A sensor enclosure of about 0.5 kg hangs on one side of an upright. It is 110 mm wide, the upright only 25 mm, so it would rock and twist. Two identical pieces between them, one high and one low, must hold it steady and square.

Datum: the bolt's axis at the upright's face. The upright is a 25 mm square slotted profile, with an M5 nut in the slot on this axis. The enclosure's flat back is parallel to the face, 5 mm away, and centred on the upright. One M5 bolt per piece comes through it from inside.

Towards the enclosure's middle, a cable gland's corners can come within 14.5 mm of the axis. At the upper piece, a 3 mm plate is bolted to one of the upright's adjoining sides; its edge lies 4.5 mm back from the face. Robot in a poultry house: jolts, damp, ammonia, washing. Number needed: 40 a year.

Rocking is cured by width and clamp. The pad is 106 mm long across the enclosure's back, 2 mm short of each edge, so the back can't flex over the upright's edges. The pad itself still stands on the upright's 25 mm, where the bolts hold it. A jolt of 5 g on 0.5 kg is 25 N, about 35 mm out from the upright: that asks for 25 x 35 / (2 x 12.5) = 35 N in each bolt. An M5 bolt tightened to 1 N m gives about 1000 N, which leaves plenty when the plastic settles. The pad is 5 mm thick to fill the gap, and 26 mm high, so it stops 1.5 mm short of the gland.

Twisting of the enclosure is cured by its two bolts, one above the other, but each pad could still turn on its own bolt. Two lips stop that. They reach 4 mm back over the upright's sides, 0.5 mm short of the plate there. They stand 25.4 mm apart, which leaves 0.2 mm at each side for a printed fit, and are 3.8 mm thick. One 5.5 mm hole lets the enclosure's bolt clamp the pad, so it needs no screw of its own.

It is a PETG print, laid on its flat face with the lips up, so it needs no supports. The fill is 60%, because the bolt squeezes it.

CAD program (build123d, mm):

```python
"""Enclosure pad. A spacer behind the enclosure, with two lips that hold it square on the post."""

from build123d import *

M5_CLEAR = 5.5
PROFILE = 25
HALF = PROFILE / 2
GREY = (110, 150, 60)
PAD_T = 5
SIDES = (1, -1)
CUT = Mode.SUBTRACT


def block(x, y, z, mode=Mode.ADD):
    """A box between two values of x, of y and of z."""
    with Locations((sum(x) / 2, sum(y) / 2, sum(z) / 2)):
        Box(abs(x[1] - x[0]), abs(y[1] - y[0]), abs(z[1] - z[0]), mode=mode)


def both(size):
    return (-size / 2, size / 2)


def holes(places, d, depth):
    """Flat-bottomed holes that sink from the places."""
    with Locations(*places):
        Cylinder(d / 2, depth, align=(Align.CENTER, Align.CENTER, Align.MAX), mode=CUT)


def rounded(size, radius, plane=Plane.XY):
    with BuildSketch(plane) as sketch:
        RectangleRounded(size[0], size[1], radius)
    return sketch.sketch


with BuildPart() as part:
    extrude(rounded((GREY[0] - 4, 26), 3), PAD_T)
    for s in SIDES:
        block((s * (HALF + 0.2), s * (HALF + 4)), both(26), (-4, 0))
    holes([(0, 0, PAD_T)], M5_CLEAR, PAD_T)

result = part.part
```
